Wide tiles overhang a tile cutter's bed and rest on two swing-out arms. Each arm is a square tube hinged at the bed. This part closes the tube's free end and stands it on the floor.

- Tube: 18 x 18 mm outside, 15 x 15 mm inside, with sawn ends. Its axis lies 22 mm above the floor.
- A foam pad runs along the tube's top and on over this part, so the two tops must be level.
- Load: up to 150 N of tile, straight down.
- The arm is swung by hand with the part sliding over finished floors, which it must not scratch.
- It must hold in the tube by itself, also when the cutter is carried.
- Dust, water, knocks in a van.
- 8,000 a year, two to each cutter.

Sliding on finished floors calls for a soft, tough plastic, so the cap is TPU. At 8,000 a year it is injection moulded in one piece.

The outer part is 18 mm wide and 31 mm high, from the floor to the tube's top, and stands 8 mm beyond the tube. A foot reaches 15 mm back underneath, with 0.3 mm of air below the tube. That gives about 23 x 18 mm on the floor, and 150 N presses with only 0.4 MPa.

A spigot 14 mm long holds it in the tube. The spigot's body is 14.7 mm square and goes in freely. Crush ribs on its first 4 mm measure 15.6 mm across, 0.6 mm more than the tube, and take up the tube's tolerance. Spigot and foot are cored out from the tube's side, which leaves walls of 1.5 to 2 mm in the spigot, 2.1 to 2.7 mm in the foot and 2.5 to 3.7 mm in the outer part, and keeps the outer faces closed.

The part in CadQuery (millimetres):

```python
"""Arm cap. Closes the tube's end at z = 0; its foot reaches back under the tube, down to the floor.

The tube's axis is the z axis; y points up, and the floor is at y = -22.
"""

import cadquery as cq

WALL = 2.5
ARM_Z = 22
TUBE = 18
TUBE_WALL = 1.5
TUBE_R = 1.5
CAP_L = 8
CAP_FOOT_L = 23
CAP_SPIGOT = 14
SPIGOT_FIT = 0.6


def rounded_rect(width, height, radius):
    return cq.Sketch().rect(width, height).vertices().fillet(radius)


def spigot(length):
    """Presses into the arm's tube, toward -z."""
    side = TUBE - 2 * TUBE_WALL
    part = (
        cq.Workplane("XY")
        .placeSketch(rounded_rect(side - 0.3, side - 0.3, 2))
        .extrude(-length, taper=1)
    )
    # crush ribs
    ribs_x = cq.Workplane("XY").rarray(1, 7, 1, 2).rect(side + SPIGOT_FIT, 1.2).extrude(-4)
    ribs_y = cq.Workplane("XY").rarray(7, 1, 2, 1).rect(1.2, side + SPIGOT_FIT).extrude(-4)
    return part.union(ribs_x).union(ribs_y)


foot_h, foot_l = ARM_Z - TUBE / 2 - 0.3, CAP_FOOT_L - CAP_L
cap_h = ARM_Z + TUBE / 2
cap = (
    cq.Workplane("XY", origin=(0, cap_h / 2 - ARM_Z, 0))
    .placeSketch(rounded_rect(TUBE, cap_h, TUBE_R))
    .extrude(CAP_L, taper=1)
    .faces(">Z")
    .edges()
    .fillet(1)
)
foot = (
    cq.Workplane("XY", origin=(0, foot_h / 2 - ARM_Z, 0))
    .placeSketch(rounded_rect(TUBE, foot_h, TUBE_R))
    .extrude(-foot_l, taper=1)
)
cap = cap.union(foot).union(spigot(CAP_SPIGOT))

# cored out
spigot_core = (
    cq.Workplane("XY", origin=(0, 0, CAP_L - WALL))
    .placeSketch(rounded_rect(10.5, 10.5, 1))
    .extrude(-CAP_FOOT_L, taper=-1)
)
foot_core = (
    cq.Workplane("XY", origin=(0, WALL + 0.3 - ARM_Z + (foot_h - 2) / 2, CAP_L - WALL))
    .placeSketch(rounded_rect(TUBE - 5.5, foot_h - 2, 1))
    .extrude(-CAP_FOOT_L, taper=-1)
)

result = cap.cut(spigot_core).cut(foot_core)
```
